This part closes the driven end of the robot's brush beam and carries motor, brush bearing and chain tensioner. Coordinates are from the motor's axis, forward and up, in mm.

- Gearhead: 32 mm boss, four M5 screws on a 52 circle at 45°.
- Brush axis (185, -17): bearing housing, 44 body, three M4 × 14 screws on a 55 circle, the first straight ahead, through its 9 mm flange.
- Beam: M8 bolts at (60, -25) and (60, 27).
- Tensioner: M5 screw at x = 92, adjustable from -42 to -12.
- Chain case: M5 posts at (37, 2) and (142, -6). Its outer corners are (-46, -44), (227, -56), (227, 20), (92, 49) and (-46, 44), its wall is 1.5, and it slips over the part.
- Motor cover: M4 screws at (-37, -29) and (-37, 16).

Chain pull peaks at 350 N. Spray reaches it. 300 a year.

Motor and brush axes sit in one flat plate, so the chain's centre distance comes from a single laser cut and not from folds or welds.

It is 5 mm 6061. The M4 × 14 screws have 5 mm left after the housing's flange, which is just the plate's thickness, and this alloy holds a tapped thread. The three M4 holes and the two for the M5 posts are tapped. The rest are clearance holes: 44.2 mm for the housing, 32.3 mm for the boss, and a close 8.3 mm for the beam bolts, which place the plate.

The outline follows the chain case, 1.9 mm inside its outer faces. That is the 1.5 mm wall and 0.4 mm of play, so the plate fills the case's open side and keeps most spray out.

The tensioner's screw gets an upright slot, 5.5 mm wide with 30 mm between centres. Powder coat finishes it, with the five tapped holes and the housing's hole masked: the coat would clog the threads and take up most or all of the housing's 0.2 mm of play.

The model, in build123d:

```python
"""Drive plate."""

import math
from functools import cache
from build123d import *

SHEET = 3  # thickness of the beam's sheet
BAR_D = 30
CLEAR = {3: 3.4, 4: 4.5, 5: 5.5, 6: 6.6, 8: 9}  # clearance holes
BEAM_Y = 375
BEAM_MID = BEAM_Y + SHEET + BAR_D / 2
PLATE_T = 5
PLATE_BOLT_Z = (67, 119)
CLOSE_HOLE = 8.3
CHAIN_PITCH = 9.525
SPROCKET_TEETH = 15
CHAIN_LINKS = 54
CHAIN_SPAN = (CHAIN_LINKS - SPROCKET_TEETH) * CHAIN_PITCH / 2
BRUSH_D, MOTOR_Y, MOTOR_Z = 150, 333, 92
BRUSH_Z = BRUSH_D / 2
CHAIN_TILT = math.degrees(math.asin((BRUSH_Z - MOTOR_Z) / CHAIN_SPAN))
BRUSH_Y = MOTOR_Y + CHAIN_SPAN * math.cos(math.radians(CHAIN_TILT))
CUP_D = 44
CUP_PCD = 55
GEARHEAD_BOSS = 32
GEARHEAD_PCD = 52
TENSIONER_AT = (425, 50.3)
TENSIONER_LIFT = 30
CASE_T = 1.5
CASE_OUTLINE = [(287, 48), (560, 36), (560, 112), (425, 141), (287, 136)]
CASE_POSTS = [(370, 94), (475, 86)]
MOTOR_COVER_Y = 287
MOTOR_COVER_SCREW_Z = (63, 108)
FROM_BASE = (Align.CENTER, Align.CENTER, Align.MIN)


def polar(r, degrees):
    return r * math.cos(math.radians(degrees)), r * math.sin(math.radians(degrees))


def boss(d, length, *places, mode=Mode.ADD):
    """Cylinders that start at the places (points or locations) and run along their z."""
    with Locations(*places):
        Cylinder(d / 2, length, align=FROM_BASE, mode=mode)


def holes(d, depth, *places):
    boss(d, depth, *places, mode=Mode.SUBTRACT)


def inset(outline, by):
    """A counter-clockwise convex outline, moved inward."""
    points = [Vector(*p) for p in outline]
    normals = [Vector(0, 0, 1).cross(b - a).normalized() for a, b in zip(points, points[1:] + points[:1])]
    return [tuple(p + (m + n) * (by / (1 + m.dot(n))))[:2] for p, m, n in zip(points, normals[-1:] + normals, normals)]


MOTOR_COVER_SCREW_Y = MOTOR_COVER_Y + 9
CUP_HOLES = [polar(CUP_PCD / 2, 120 * k) for k in range(3)]
GEARHEAD_HOLES = [polar(GEARHEAD_PCD / 2, 45 + 90 * k) for k in range(4)]


def brush_plate_holes():
    holes(CLOSE_HOLE, PLATE_T, *[(BEAM_MID, z) for z in PLATE_BOLT_Z])
    holes(CUP_D + 0.2, PLATE_T, (BRUSH_Y, BRUSH_Z))
    holes(4, PLATE_T, *[(BRUSH_Y + y, BRUSH_Z + z) for y, z in CUP_HOLES])


@cache
def make_drive_plate():
    """Carries the motor and the chain's tensioner, and fills the chain case.

    x is forward and y up; the motor's axis, the brief's datum, is at (333, 92) here. z = 0 is the face on the beam.
    """
    with BuildPart() as plate:
        with BuildSketch():
            Polygon(*inset(CASE_OUTLINE, CASE_T + 0.4), align=None)
            fillet(vertices(), 3)
            with Locations((TENSIONER_AT[0], TENSIONER_AT[1] + TENSIONER_LIFT / 2)):
                SlotCenterToCenter(TENSIONER_LIFT, CLEAR[5], rotation=90, mode=Mode.SUBTRACT)
        extrude(amount=PLATE_T)
        brush_plate_holes()
        holes(GEARHEAD_BOSS + 0.3, PLATE_T, (MOTOR_Y, MOTOR_Z))
        holes(CLEAR[5], PLATE_T, *[(MOTOR_Y + y, MOTOR_Z + z) for y, z in GEARHEAD_HOLES])
        holes(5, PLATE_T, *CASE_POSTS)
        holes(CLEAR[4], PLATE_T, *[(MOTOR_COVER_SCREW_Y, z) for z in MOTOR_COVER_SCREW_Z])
    return plate.part


result = make_drive_plate()
```
